A small retainer for the pivot pins of an underwater gripper, one at each pin end, 120 a year. It lies in a pocket 33 mm wide, whose floor is the datum and has a 1.5 mm fillet round its edge.

The pin comes through the floor in a bore of up to 14 mm, with a 0.5 mm chamfer. At one end the pin stands 0.3 mm above the floor; at the other it stops 0.4 mm below, and there the screw must pull the pin tight against the body. An M6 countersunk screw, with a 90° head 13.44 mm across, goes into the pin. Its outer face should have nothing on it to snag rope. The load is only the screw's clamping and the odd knock, in sea water.

The screw's pull is the only steady load, so strength is no issue and corrosion decides the material: 316 stainless, turned from bar, drilled and countersunk, then faced on the back.

At 22.5 mm across, the disc covers the chamfered bore. Where the pin is sunk, it rests on about 3 mm of floor or more all round, so the screw can draw the pin outward. It stays 5.25 mm from the pocket's wall, well clear of the fillet.

The disc is 4.5 mm thick. The countersink is 14 mm wide, so the 13.44 mm head sits about 0.3 mm below the surface and rope slides over it. The 6.6 mm hole clears the M6 thread. Both rims are broken by 0.3 mm. The same disc serves both ends of the pin.

CAD program (FreeCAD, mm):

```python
"""Pin disc."""

import FreeCAD as App
import Part
from FreeCAD import Vector

BREAK = 0.3
DISC_D, DISC_T, DISC_SINK_D, DISC_HOLE = 22.5, 4.5, 14, 6.6

disc = Part.makeCylinder(DISC_D / 2, DISC_T)
disc = disc.makeChamfer(BREAK, [e for e in disc.Edges if isinstance(e.Curve, Part.Circle)])

# 90 degree countersink: as deep as it is wide beyond the hole
sink_depth = (DISC_SINK_D - DISC_HOLE) / 2
hole = Part.makeCylinder(DISC_HOLE / 2, DISC_T)
sink = Part.makeCone(DISC_HOLE / 2, DISC_SINK_D / 2, sink_depth, Vector(0, 0, DISC_T - sink_depth))
disc = disc.cut(hole).cut(sink).removeSplitter()

result = disc
Part.show(result)
```
